Four connectors open downward from a microphone's drum, beside its grip, through this cover, of which 200,000 are needed a year. From the drum's axis and mid-height, it sits on a deck of 35.8 mm radius, 28.25 mm down, which slopes by 0.6° to front and back and has a 4.2 mm notch at the back from 33.8 mm radius; to clear the sockets the deck ends 14.7 mm forward over a width of 47.6 mm, and in the middle of that an 8.6 mm way for a lead cuts it back to 11 mm; a 27.5 mm spigot passes through it, a 30 mm tube screwed on that clamps it 30.25 mm down, and the side covers, of 37.5 mm radius, end 26.65 mm down. Ribs on the front one, of 35.8 mm radius, reach 27.75 mm down and are held inside this cover's rim. Seen from the back, the plugs enter at these places left or right of the axis and forward of it: USB-A, 12 x 4.5 mm, 11.5 left and 19.25; microSD, 11 x 1 mm, 4.1 right and 21.9; micro-USB, 6.85 x 1.8 mm in a 10.6 x 8.5 mm body, 4.5 right and 24.9; headphones, 3.5 mm, 17.7 right and 20.

The plugs' places are given, so the work lies in openings that forgive a careless hand. USB-A gets 15.4 x 7.8 mm, the card 12 x 2.6 mm, micro-USB 8.4 x 4.6 mm and the headphones a 7.6 mm hole. The tightest is the card, with 0.5 mm at each edge.

The charging plug's moulded body would stop on the outer face, so a dish of 13.2 x 10.4 mm is sunk 1 mm into the 2 mm wall. It also gives a fingernail room at the card. The card and charging openings overlap by 0.6 mm and form one hole; I accept that, since the sockets stand so close.

The cap is ABS, injection moulded, metallised and lacquered blue. Near the 28 mm bore the inside follows the deck's slope, so the tube clamps it on a full seat, but for the lead's 8.6 mm way at the front, which the cap bridges. A 4 mm lug in the notch keeps it from turning while the tube is screwed on. The lower edge is rounded to 2.8 mm.

CAD program (CadQuery, mm):

```python
"""Bottom cap. Origin: the drum's axis at mid-height. Drawn upside down: z points down, y to the back, and x to the right as seen from the back."""

from math import radians, tan
import cadquery as cq

WALL = 2
PLAY = 0.2  # running play between mouldings
SEAM = 0.1  # gap at joints that show
DRAFT = 0.6
SLOPE = tan(radians(DRAFT))
HANDLE_THREAD = 28
DRUM_R = 37.5
LIP_Z, LIP_R = 26.75, 36  # the caps' rims
DECK_Z = 28.25  # the deck, at the axis
TOP_Z, BOTTOM_Z = 30.75, -DECK_Z - WALL
BOTTOM_ROUND = 2.8
SEAT_R = 20  # so far out, each cap's inside follows the draft of its deck and bears on it
LUG_W, LUG_L = 4, 2  # keys the cap to the deck's notch
BOARD_Y = -24
BOARD_T = 1.2
BOARD_BACK = BOARD_Y + BOARD_T
PORTS = {  # x, height above the board's back, the opening's width and height
    "USB-A": (-11.5, 3.55, 15.4, 7.8),  # USB type A, plug 12 x 4.5
    "microSD": (4.1, 0.9, 12, 2.6),  # microSD, card 11 x 1
    "micro-USB": (4.5, -2.1, 8.4, 4.6),  # USB micro-B, plug 6.85 x 1.8
    "jack": (17.7, 2.8, 7.6, 7.6)}  # 3.5 mm headphone plug
PORT_DISH = (4.1, -2, 13.2, 10.4)  # half a wall deep, for the micro-B plug's 10.6 x 8.5 body and a fingernail


def curved(outer, inner):
    """A tube about the drum's axis, to trim the seat."""
    return cq.Workplane("XY").circle(outer).circle(inner).extrude(TOP_Z, both=True)


def cap(height, edge, bore):
    """A rimmed disc with its seat and lug, its mouth toward -z."""
    disc = (
        cq.Workplane("XZ")
        .moveTo(bore / 2, DECK_Z)
        .lineTo(LIP_R, DECK_Z)
        .lineTo(LIP_R, LIP_Z)
        .lineTo(DRUM_R, LIP_Z)
        .lineTo(DRUM_R, height - edge)
        .tangentArcPoint((DRUM_R - edge, height), relative=False)
        .lineTo(bore / 2, height)
        .close()
        .revolve(360, (0, 0, 0), (0, 1, 0))
    )
    seat = (
        cq.Workplane("YZ")
        .polyline([(-LIP_R, DECK_Z - LIP_R * SLOPE), (0, DECK_Z), (LIP_R, DECK_Z - LIP_R * SLOPE), (0, DECK_Z + 1)])
        .close()
        .extrude(LIP_R, both=True)
        .intersect(curved(SEAT_R, bore / 2))
    )
    lug = (
        cq.Workplane("XY", origin=(0, LIP_R + (PLAY - LUG_L) / 2, LIP_Z + SEAM))
        .box(LUG_W, LUG_L + PLAY, DECK_Z - LIP_Z, centered=(True, True, False))
    )
    return disc.union(seat).union(lug)


bottom = cap(-BOTTOM_Z, BOTTOM_ROUND, HANDLE_THREAD)

for x, height, w, h in PORTS.values():
    port = cq.Workplane("XY", origin=(x, BOARD_BACK + height, 0))
    if w == h:
        port = port.circle(w / 2).extrude(TOP_Z)
    else:
        port = port.rect(w, h).extrude(TOP_Z).edges("|Z").fillet(0.5)
    bottom = bottom.cut(port)

x, height, w, h = PORT_DISH
dish = (
    cq.Workplane("XY", origin=(x, BOARD_BACK + height, -BOTTOM_Z))
    .rect(w, h)
    .extrude(-WALL / 2)
    .edges("|Z")
    .fillet(1)
)
bottom = bottom.cut(dish)

result = bottom
```
